In a surgical head, a slide at the side must move a needle that lies on the middle line. This part joins them. Datum: x = 0 at the carriage's middle, forward positive; y = z = 0 on the needle.

- Carriage face at y = -28.5, 14 × 16 mm, centred on z = 13; M3 threads at z = 8 and 18.
- Needle hub: 3.5 mm round, rear shoulder at x = -5. A 2.4 mm tail continues to x = -16, and a hose needs 7 mm of it.
- The hub is changed for each patient, from the front, and returns to the same depth.
- Travel 8 mm forward; 20 N along x.
- Clear of: a wall at x = 17; a motor below z = -8; a passing part above z = 8 at the middle, and its two screw heads, which hang down to z = 5 at y = -5 and 5; the slide above z = 5 from y = -28.5 to -14.
- 50 a year.

The room decides the shape: a bar under the slide, and a cheek up its outer face. The bar lies between z = -5.5 and 4.5, which leaves 2.5 mm to the motor and 3.5 mm to the part that passes above, but only 0.5 mm to that part's screw heads. It is 16 mm long, so at full travel 1 mm remains to the wall.

The hub's seat is 3.6 mm wide and 13 mm deep from the front. Its floor, 3 mm thick, meets the shoulder and sets the needle's depth each time. A 2.6 mm hole lets the tail out, with 8 mm standing free for the hose. An M3 set screw in the bar's end holds the hub.

The needle's push acts 31 mm from the middle of the carriage's face, so the slide has to take 20 × 0.031 = 0.62 N m. The 4 mm cheek carries that on two M3 screws. The part is milled from 6061-T6, tumbled and anodised.

The part in build123d (millimetres):

```python
"""Needle yoke. Reaches from its carriage in to the needle's line: the sleeve, which is the needle's hub, bottoms in its front, and the sleeve's tail stands out of its rear.
The carriage's middle, x = 0 in the brief, lies at x = -123 here; y and z are the brief's."""

from typing import NamedTuple
from build123d import *

FRAME_WIDTH = 28
FRAME_UNDER = 35
SLIDE_HEIGHT = 10
CARRIAGE = (14, 4.5)
YOKE = (10, 16)
YOKE_SCREWS = 10
SLIDES = {"Needle": (-98, 72, -123), "Pusher": (-161, 100, -203), "Index": (-49, 78, -49), "Implant": (-88, 60, -111)}  # middle, length, carriage
FLANKS = {"Needle": (-1, 13), "Implant": (1, 27)}
NEEDLE_YOKE, YOKE_CHEEK, SEAT_DEPTH, SLEEVE_SEAT = (16, 5.5, -5.5, 4.5), 4, 8, 13  # length, and its bar's end, foot and top
SLEEVE_D = 3.5
SLEEVE_TAIL = (2.4, 11)
HIGH = (Align.CENTER, Align.CENTER, Align.MAX)
DOWN = (0, 0, -1)
PITCH = {2: 0.4, 2.5: 0.45, 3: 0.5, 4: 0.7, 5: 0.8, 6: 1, 8: 1.25, 10: 1.5, 12: 1.75}
CLEARANCE = {2: 2.4, 2.5: 2.9, 3: 3.4, 4: 4.5, 5: 5.5, 6: 6.6, 8: 9, 10: 11}
HEAD_D = {2: 3.8, 2.5: 4.5, 3: 5.5, 4: 7, 5: 8.5, 6: 10, 8: 13, 10: 16}


def facing(at, way):
    """A place for a hole or screw: on a face, with z out of it."""
    return Plane(at, z_dir=way).location


def within(frame, places):
    return [frame * place for place in places]


class Bore(NamedTuple):
    """One line of a piece's hole table."""
    place: Location
    d: float
    depth: float
    kind: str  # drill, flat, ream, bore, sink or tap


def drill(piece, places, d, depth, kind="drill"):
    with Locations(*places):
        if kind == "sink":
            Cone(d / 2 - depth, d / 2, depth, align=HIGH, mode=Mode.SUBTRACT)
        else:
            Cylinder(d / 2, depth, align=HIGH, mode=Mode.SUBTRACT)
    piece.holes = [*getattr(piece, "holes", []), *(Bore(place, d, depth, kind) for place in places)]


def tap(piece, places, m, depth, blind=False):
    drill(piece, places, round(m - PITCH[m] + 0.001, 2 if m < 3 else 1), depth + 2 * PITCH[m] * blind)
    drill(piece, places, m, depth, "tap")


def clear(piece, places, m, depth, counterbore=0, countersunk=False):
    drill(piece, places, CLEARANCE[m], depth)
    if counterbore:
        drill(piece, places, HEAD_D[m] + (0.5 if m < 6 else 1), counterbore, "flat")
    if countersunk:
        drill(piece, places, 2.24 * m, (2.24 * m - CLEARANCE[m]) / 2, "sink")


def drilled(piece):
    """The piece with its hole table."""
    piece.part.holes = piece.holes
    return piece.part


SLIDE_UNDER = FRAME_UNDER - SLIDE_HEIGHT - CARRIAGE[1]
FLANK_FACE = FRAME_WIDTH / 2 + SLIDE_HEIGHT + CARRIAGE[1]  # of the carriages on the flanks
SLEEVE_FROM = SLIDES["Needle"][2] + NEEDLE_YOKE[0] / 2 - SLEEVE_SEAT


def beside(name):
    """Takes a slide from under the tool frame to its flank."""
    side, z = FLANKS[name]
    return Pos(0, side * FRAME_WIDTH / 2, z) * Rot(X=90 * side) * Pos(Z=-FRAME_UNDER)


def carriage_place(name):
    return beside(name) * Pos(SLIDES[name][2]) if name in FLANKS else Pos(SLIDES[name][2])


def on_line(x, z=0, way=1):
    return [facing((x, 0, z), (way, 0, 0))]


def yoke_screws(z):
    return [facing((0, side * YOKE_SCREWS / 2, z), DOWN) for side in (-1, 1)]


def flank_screws(name, thick):
    """Through a piece of that thickness, into the carriage of a slide on a flank."""
    return within(carriage_place(name), yoke_screws(SLIDE_UNDER - thick))


def sleeve_screw():
    return [facing((SLEEVE_FROM + SLEEVE_SEAT - SEAT_DEPTH / 2, NEEDLE_YOKE[1], 0), (0, 1, 0))]


x, top, (length, end, foot, bar) = SLIDES["Needle"][2], FLANKS["Needle"][1] + YOKE[1] / 2, NEEDLE_YOKE
outer = -FLANK_FACE - YOKE_CHEEK
with BuildPart() as yoke:
    with BuildSketch(Plane.YZ.offset(x)) as outline:
        Polygon((outer, foot), (end, foot), (end, bar), (-FRAME_WIDTH / 2, bar), (-FRAME_WIDTH / 2 - 4, 0), (-FLANK_FACE, 0), (-FLANK_FACE, top), (outer, top), align=None)
        fillet(outline.vertices().filter_by(lambda v: v.Y == 0), 3.5)
    extrude(amount=length / 2, both=True)
    drill(yoke, on_line(x + length / 2), SLEEVE_TAIL[0] + 0.2, length)
    drill(yoke, on_line(x + length / 2), SLEEVE_D + 0.1, SLEEVE_SEAT, "flat")
    clear(yoke, flank_screws("Needle", YOKE_CHEEK), 3, YOKE_CHEEK)
    tap(yoke, sleeve_screw(), 3, end - 1)

result = drilled(yoke)
```
